In a small robot's upper arm, two 3 mm web plates lie end to end between two side links; a pair of these keys, pushed in side by side from the same face, ties the webs together and anchors the screws that pull the links on. The webs' ends stand 2.7 mm apart, and the screws run in that gap. Taking its middle as datum, x along the arm and y across it, the webs have openings 7.3 × 6.8 mm at x = ±11.8 and 6.3 × 6.8 mm at the middle, widened to 10.8 mm over the central 5.3 mm, and the two keys share the width of each opening. An M2.5 screw comes in along y from each side and ends 0.7 mm short of the middle, it must hold while a stalled servo puts 0.18 N·m through the joint, and a year's need is 100 for indoor use.

Each key gets half of a 6.8 mm opening. At 3 mm thick, two keys leave 0.8 mm between them, so they can't jam as they go in.

It is shaped like a comb. A back 33.6 mm long and 4 mm high lies on the webs' face and bridges their joint. Two 7 mm prongs drop into the outer openings and stand 0.8 mm through the 3 mm webs. Between them is an eye, 6 mm wide, that takes the screw.

Three millimetres of formed thread is little for a screw that clamps the whole joint. A 5 mm boss on the outer side adds 2 mm, in the room that the widened opening gives. The screw then has about 4.7 mm of thread in a 2.1 mm pilot hole, and ends inside the key, clear of the screw opposite.

PLA, filament-printed flat with the boss up: the bending stress runs along the layers and nothing needs support.

The model, in FreeCAD:

```python
"""Web key. Its two prongs tie the web plates together; its eye is the nut of a cross screw.

Here x runs along the arm from the screw's axis, y through the webs from the middle of their thickness, and z across the arm.
The face at z = 3 lies 0.4 mm from the arm's middle; the boss points outward, to -z, and is turned up for printing.
"""

import FreeCAD as App
import Part
from FreeCAD import Vector

T = 3  # thickness of the key, and of the webs
EDGE = 0.3  # chamfer on the pilot hole's mouth, where the screw enters
PILOT_D = 2.1  # an M2.5 screw forms its thread in it
NUT_D, NUT_H = 5, 2  # a boss of two diameters, which lengthens a formed thread to two diameters
KEY_AT = 11.8
KEY_L = 7
KEY_BACK = 4
KEY_EYE_R = 3


def rounded_plate(x, y, length, width, radius):
    """A plate centred on (x, y), with its upright edges rounded."""
    plate = Part.makeBox(length, width, T, Vector(x - length / 2, y - width / 2, 0))
    upright = [e for e in plate.Edges if e.BoundBox.ZLength > T / 2]
    return plate.makeFillet(radius, upright)


def tab(x, y, length, width):
    """A tab with its corners eased, as a lead-in."""
    return rounded_plate(x, y, length, width, 0.5)


def boss(plate, x, y, z, height=NUT_H):
    """A boss on the face at z, with a pilot hole through boss and plate. A negative height hangs under the plate."""
    outward = Vector(0, 0, 1 if height > 0 else -1)
    inward = outward * -1
    mouth = Vector(x, y, z + height)
    nut = Part.makeCylinder(NUT_D / 2, abs(height), Vector(x, y, z), outward)
    pilot = Part.makeCylinder(PILOT_D / 2, abs(height) + T, mouth, inward)
    countersink = Part.makeCone(PILOT_D / 2 + EDGE, PILOT_D / 2, EDGE, mouth, inward)
    return plate.fuse(nut).cut(pilot).cut(countersink).removeSplitter()


back = rounded_plate(0, -(T + KEY_BACK) / 2, 2 * KEY_AT + KEY_L + 3, KEY_BACK, 1.5)
tabs = [tab(x, 0, KEY_L, T + 1.6) for x in (KEY_AT, -KEY_AT)]
eye = rounded_plate(0, 0, 2 * KEY_EYE_R, 2 * KEY_EYE_R + 1.6, 1.6)
key = back.multiFuse(tabs + [eye]).removeSplitter()
key = boss(key, 0, 0, 0, -NUT_H)

result = key
Part.show(result)
```
